This is the body of a driven wheel for an indoor robot that weighs 98 kg with its 50 kg load and runs at 3 m/s. A polyurethane tread, 150 mm outside and 30 mm wide at most, will be moulded onto it; the tread's middle must lie 7 mm inboard of the axle's flange face.

The axle offers a 56 mm flange with six M6 threads on a 44 mm circle and a spigot of 23.96 mm, 4 mm long. Inboard, a bearing housing of 58 mm comes within 10 mm of the flange face and screw heads out to 84 mm within 20 mm, and a fixed plate lies 26 mm from it. Outboard there are 14 mm to a guard, screw heads included.

Each wheel carries up to 260 N, double over floor edges, and drives with up to 15 N m. The robot must stay light enough for two people to lift. Yearly need: 1,000.

The tread has to sit over the bearing housing, so the wheel is a dish: an 8 mm disc bolts to the flange and a 30 mm wide rim reaches back inboard. The rim's 124 mm bore clears the 84 mm ring of screw heads, and its edge stops 4 mm short of the fixed plate.

Everything that must run true is round, so I turn it from 6061-T6 and drill it afterwards. A 24 mm recess, 4.5 deep, centres it on the spigot. Six screws carry the drive: 15 N m at 22 mm radius is 114 N each, which clamping friction holds.

The rim is 136 mm outside, which leaves 7 mm for the tread. Two grooves, 4 mm wide and 1.5 deep, key the polyurethane against creeping sideways. They don't stop it turning on the rim, where 15 N m at 68 mm radius is 221 N. So I knurl the 8 mm land between them, with straight teeth along the axle at 1 mm pitch, and have it primed before the tread is moulded on. Over the land's 3,400 mm² the 221 N is 0.065 N/mm², which is little for polyurethane. Knurl and primer are notes on the drawing; the model shows the land plain. Six 22 mm windows in the disc take out 49 g.

The model, in CadQuery:

```python
"""Hub. z = 0 is the rim's inboard edge, 22 mm inboard of the axle's flange face; z points outboard."""

import math
import cadquery as cq

CLEAR = {3: 3.4, 4: 4.5, 5: 5.5, 6: 6.6}  # clearance holes
WHEEL_W = 30
RIM_D = 136
WHEEL_PCD = 44
HUB_WINDOW_PCD = 90
HUB_WINDOW_D = 22
HUB = [(RIM_D, 0, 0.5), (RIM_D, WHEEL_W, 0.5), (0, WHEEL_W), (0, 26.5), (24, 26.5), (24, 22, 0.5), (124, 22), (124, 0, 1)]
RIM_GROOVES = [(133, z, 4) for z in (7, 19)]  # they hold the tread sideways; the land between them keeps it from turning: straight knurl, 1 mm pitch, and primer, by a note on the drawing


def chamfered(outline):
    """A turned outline with its chamfers worked in."""
    points = []
    for before, corner, after in zip(outline[-1:] + outline[:-1], outline, outline[1:] + outline[:1]):
        if len(corner) == 2:
            points.append(corner)
            continue
        for other in (before, after):
            dd, dz = other[0] - corner[0], other[1] - corner[1]
            share = corner[2] / math.hypot(dd / 2, dz)
            points.append((corner[0] + dd * share, corner[1] + dz * share))
    return points


hub = (
    cq.Workplane("XZ")
    .polyline([(d / 2, z) for d, z in chamfered(HUB)])
    .close()
    .revolve(360, (0, 0), (0, 1))
)
for root, z, width in RIM_GROOVES:
    hub = hub.cut(
        cq.Workplane("XY", origin=(0, 0, z))
        .circle((RIM_D + 1) / 2)
        .circle(root / 2)
        .extrude(width)
    )
hub = (
    hub.faces(">Z")
    .workplane(origin=(0, 0, WHEEL_W))
    .polarArray(WHEEL_PCD / 2, 0, 360, 6)
    .hole(CLEAR[6])
    .polarArray(HUB_WINDOW_PCD / 2, 30, 360, 6)
    .hole(HUB_WINDOW_D)
)

result = hub
```
